- Joins the two treads of a folding step ladder, so that they stay parallel and the lower one hangs from the upper.
- Datum: the line between its end pivots, 294 mm apart, each a 7 mm journal.
- A spreader that drives the rear leg pivots on a journal whose 5 mm end is fixed here at mid-length, 4 mm forward of that line.
- Folded, this part must stop against a 12 mm bush. The bush's centre is then 13 mm forward of the line and 34 mm above mid-length.
- Room sideways: 7 mm between tread and spreader, including washers.
- Loads: up to 1,800 N pull end to end with the lower tread loaded; up to 420 N rearward at the middle with the upper one loaded.
- Indoor use. Two per ladder, 120,000 a year.

The closed stop sets the width: the bush's face is 13 − 6 = 7 mm from the pivot line, so the link is 14 mm wide. At 3 mm thick it leaves room for washers on both sides.

End pull is mild: 1,800 / ((14 − 7.3) × 3) = 90 MPa beside an end hole. The spreader's pull at the middle is worse, as it bends the link: 420 × 294 / 4 = about 31,000 N·mm. There the front edge swells by 4 mm, to 18 mm across. With the hole taken off, the section modulus is about 135 mm³, which gives about 230 MPa. The highest stress is where the swelling ends, 28 mm from the middle: the moment there is still 420 / 2 × (147 − 28) = about 25,000 N·mm, and the plain 14 mm width has a modulus of only 98 mm³, which gives about 255 MPa. So the steel is S355, which yields at 355 MPa.

The swelling is 56 mm long. It ends 28 mm from the middle, just where the bush begins, so the bush meets the straight edge. The end holes are 7.3 mm and the middle one 5.3 mm, with room for the coat. The link is pierced and blanked from coil, brushed and powder coated.

The part in CadQuery (millimetres):

```python
"""Tie link."""

import cadquery as cq

PITCH = 294
TIE_W = 14
TIE_T = 3
TIE_EAR, TIE_EAR_L = 4, 56  # the tie link swells forward where the spreader pulls on it
PIN_HOLE = 5.3
JOURNAL_HOLE = 7.3
TIE_HOLES = [(0, 0, JOURNAL_HOLE), (PITCH / 2, TIE_EAR, PIN_HOLE), (PITCH, 0, JOURNAL_HOLE)]


def link_face(width, holes):
    """Along x; a hole that lies off the centre line has an ear."""
    length = holes[-1][0]
    link = (
        cq.Workplane("XY")
        .moveTo(0, -width / 2)
        .lineTo(length, -width / 2)
        .threePointArc((length + width / 2, 0), (length, width / 2))
    )
    for x, y, d in reversed(holes):
        if y:
            link = link.lineTo(x + TIE_EAR_L / 2, width / 2).threePointArc(
                (x, y + width / 2), (x - TIE_EAR_L / 2, width / 2)
            )
    link = link.lineTo(0, width / 2).threePointArc((-width / 2, 0), (0, -width / 2)).close()
    for x, y, d in holes:
        link = link.moveTo(x, y).circle(d / 2)
    return link


result = link_face(TIE_W, TIE_HOLES).extrude(TIE_T / 2, both=True)
```
